The upper part of a wafer-cassette handler swivels 21° about this fixed, upright post. Datum: the top face of the arm that holds it.

- Arm: a 16 mm bore, 22.5 mm deep and open below. The post may not work loose or sink.
- Two 608 ball bearings (8 x 22 x 7 mm, inner ring 12.5 mm across) are already pressed into the swivelling part. The post must slide into them. That part's lower piece goes on from below and its upper piece from above, once the post is in the arm.
- Upper bearing: underside at +48.5 mm. It sets the height and carries up to 210 N downward.
- Lower bearing: top face at −25 mm. It must be free to float in height, but may not drop off.
- Worst tipping load: 800 N sideways on each bearing, in opposite directions.
- A swivelling block passes 16 mm from the axis, up to +46.5 mm. There the upper bearing's housing begins, with a 22 mm bore.
- In vacuum, at 15 to 60 °C, wiped with alcohol; no coating that sheds.
- Yearly number: 150.

The post is a cantilever both ways from the arm, and the upper bearing has the longer lever: 52 mm to its middle. At the 16 mm seat that gives 800 × 52 / 402 = 103 MPa, about half the yield of 303 stainless. It is turned from bar and tapped M5 at both ends for retaining washers. These holes are blind, so their screws must be vented for the vacuum.

The seat is 16.03 mm, so it is 0.03 mm tight, with a 15° lead-in 1.5 mm long to start it straight. Above it the post is 26 mm across. That shoulder stops the pressing and keeps the post from sinking, and it passes the block with 3 mm to spare and ends 1 mm below the upper bearing's housing.

Both journals are 7.99 mm and slide into the fitted bearings. The upper one is 6.8 mm long, shorter than the ring, so its washer clamps the ring on the shoulder. The lower one is 7.4 mm long and lets its bearing float 0.2 mm each way, so the two can't fight over height. Necks of 11 mm touch only the inner rings.

The model, in build123d:

```python
"""Post, upright, with its lower end at z = 0; the datum, the arm's top face, is at z = 32.2.

BLOCK_TOP and the two BEARING_Z heights count from 37 mm below the datum, ARM_UNDER and ARM_TOP from 28 mm below it.
"""

from math import radians, tan
from build123d import *

Z = Vector(0, 0, 1)
FROM_FOOT = (Align.CENTER, Align.CENTER, Align.MIN)
PITCH = {3: 0.5, 4: 0.7, 5: 0.8, 6: 1}
BEARINGS = {624: (4, 13, 5), 686: (6, 13, 5), 608: (8, 22, 7), 6901: (12, 24, 6)}
JOURNALS = {number: bore - 0.01 for number, (bore, _, _) in BEARINGS.items()}  # g6: the post slides into the fitted bearings
WIDTHS = {number: width for number, (_, _, width) in BEARINGS.items()}
PLATE_T = 9
ARM_UNDER = 5.5
ARM_TOP = 28
POST_D, POST_NECK, POST_SEAT, POST_FIT, POST_LEAD = 26, 11, 16, 0.03, 1.5
LOW_BEARING_Z, POST_PLAY = 5, 0.2  # the lower bearing floats on the post, and the upper one sets the height
BLOCK_TOP = 83.5
BEAM_T = 10.5
LEVER_LIP = 1.5
HIGH_BEARING_Z = BLOCK_TOP + BEAM_T - LEVER_LIP - WIDTHS[608]


def outline(corners, mode=Mode.ADD):
    """Adds a polygon to the sketch, rounded at the corners that have a radius."""
    with BuildSketch() as shape:
        area = sum(a[0] * b[1] - a[1] * b[0] for a, b in zip(corners, corners[1:] + corners[:1]))
        Polygon(*[c[:2] for c in corners[::1 if area > 0 else -1]], align=None)
        for u, v, radius in (c for c in corners if len(c) == 3):
            fillet(shape.vertices().sort_by_distance((u, v))[0], radius)
    add(shape.sketch, mode=mode)


def holes(mouths, way, d, depth, sink=0):
    """Holes that run from their mouths along way, countersunk to the diameter sink."""
    with Locations(*[Plane(mouth, z_dir=way) for mouth in mouths]):
        Cylinder(d / 2, depth, align=FROM_FOOT, mode=Mode.SUBTRACT)
        if sink:
            Cone(sink / 2, d / 2, (sink - d) / 2, align=FROM_FOOT, mode=Mode.SUBTRACT)


def drill_points(floors, way, d, angle=118):
    with Locations(*[Plane(floor, z_dir=way) for floor in floors]):
        Cone(d / 2, 0, d / 2 / tan(radians(angle / 2)), align=FROM_FOOT, mode=Mode.SUBTRACT)


def tapped(mouths, way, d, screw_depth, point=False):
    """Blind threads, with room for the tap's lead and the drill beyond it."""
    drill, depth = d - PITCH[d], screw_depth + 3.2 * PITCH[d]
    holes(mouths, way, d, screw_depth + 1.6 * PITCH[d])
    holes(mouths, way, drill, depth)
    if point:
        drill_points([Vector(mouth) + way * depth for mouth in mouths], way, drill)


def turned(steps, bore=0, edge=0.4):
    """Revolves steps (diameter, length) up from z = 0 and chamfers both ends; a third size is the length of a 15 degree lead-in."""
    corners, z = [(bore / 2, 0)], 0
    for d, length, *lead in steps:
        corners += [(d / 2 - run * tan(radians(15)), z) for run in lead]
        corners += [(d / 2, z + sum(lead)), (d / 2, z := z + length)]
    with BuildSketch(Plane.XZ) as section:
        outline(corners + [(bore / 2, z)])
        chamfer([section.vertices().sort_by_distance(c)[0] for c in (corners[1], corners[-1])], edge)
    revolve(section.sketch, Axis.Z)


journal, width = JOURNALS[608], WIDTHS[608]
low_neck = PLATE_T + ARM_UNDER - LOW_BEARING_Z - width - POST_PLAY
steps = [(journal, width + 2 * POST_PLAY), (POST_NECK, low_neck), (POST_SEAT + POST_FIT, ARM_TOP - ARM_UNDER, POST_LEAD),
         (POST_D, BLOCK_TOP - 1 - PLATE_T - ARM_TOP), (POST_NECK, HIGH_BEARING_Z - BLOCK_TOP + 1), (journal, width - POST_PLAY)]
with BuildPart() as post:
    turned(steps)
    tapped([(0, 0)], Z, 5, 10)
    tapped([(0, 0, sum(step[1] for step in steps))], -Z, 5, 10)

result = post.part
```
